Seven blades stand between the two steel discs of a centrifugal fan wheel and are welded to both.

- Duty: 1.11 m³/s at 900 Pa static, 2,970 rpm, tips on a 355 mm circle and trailing the rotation.
- Back plate: flat, 1.52 mm thick. Slots can be cut in it to suit the blade.
- Shroud underside, from the plate's face: flat at 92.5 mm beyond radius 155 mm. Inside that it rises on an arc of 41.5 mm radius, centred at radius 155 mm and height 134 mm, to a neck of 227 mm bore.
- The blade must place itself for welding.
- No permanent set at 20 % overspeed.
- 21,000 a year.

At 21,000 a year a blanking tool pays, so the blade is stamped from S355 strip and rolled to a single radius of 173 mm.

It starts at radius 112.5 mm, just inside the neck, at 28° to the tangent. The air meets it there at about 22°. The curve wraps 41.5° and ends on the tip circle at about 30°. The top edge follows the shroud for the weld. The front corner, where the shroud turns up into the neck, is rounded off.

Two tabs, 9.2 mm long and 1.4 mm deep, set position and angle in the plate without standing out behind it.

The thickness is 1.9 mm. At rated speed a strip at the tail, taken as flat and built in at both discs, sees about 262 MPa. At 20 % overspeed that becomes 376 MPa, above yield. The curve stiffens the real blade, but a spin test has to confirm it.

CAD program (CadQuery, mm):

```python
"""Blade."""

from math import cos, hypot, radians, sin, sqrt
import cadquery as cq

SHEET = 1.52
SHROUD_Z = 94
NECK_R, NECK_H, FLARE_R = 115, 41, 40
BLADE_T = 1.9
BLADE_R, BLADE_WRAP = 173, 41.5
ENTRY_R, ENTRY_ANGLE, NOSE_R = 112.5, 28, 12
TABS_AT = (10, 32)
TAB_ARC = 3
TAB_H = 1.4


def polar(r, angle):
    return r * cos(radians(angle)), r * sin(radians(angle))


def blade_top(angle):
    """Height at which the blade's convex face meets the shroud, so many degrees from its leading edge."""
    back = BLADE_R + BLADE_T
    along, aside = back * sin(radians(angle)), back * (1 - cos(radians(angle)))
    x, y = polar(ENTRY_R, ENTRY_ANGLE - 90)
    inset, flare = max(NECK_R + FLARE_R - hypot(x + along, y + aside), 0), FLARE_R + SHEET
    return SHROUD_Z - SHEET + flare - sqrt(flare**2 - inset**2)


def blade_outline(plane, place):
    """The blade from the side; place(angle) is how far along a point of its arc lies."""
    top = [(place(a), blade_top(a)) for a in range(4, 32, 3)]
    nose, tail = (0, top[0][1] - NOSE_R), place(BLADE_WRAP)
    return (
        plane.moveTo(0, 0)
        .lineTo(*nose)
        .tangentArcPoint(top[0], relative=False)
        .spline(top[1:], includeCurrent=True)
        .lineTo(tail, top[-1][1])
        .lineTo(tail, 0)
        .close()
    )


back = BLADE_R + BLADE_T
tab = (
    cq.Workplane("YZ", origin=(0, 0, -TAB_H))
    .rect(BLADE_T, TAB_H, centered=False)
    .revolve(TAB_ARC, (back, 0), (back, 1))
)
side = blade_outline(
    cq.Workplane("XZ", origin=(0, back, 0)), lambda a: back * sin(radians(a))
).extrude(2 * back)
blade = (
    cq.Workplane("YZ")
    .rect(BLADE_T, SHROUD_Z + NECK_H, centered=False)
    .revolve(BLADE_WRAP, (back, 0), (back, 1))
    .intersect(side)
)
for a in TABS_AT:
    blade = blade.union(tab.rotate((0, back, 0), (0, back, 1), a - TAB_ARC / 2))

result = blade
```
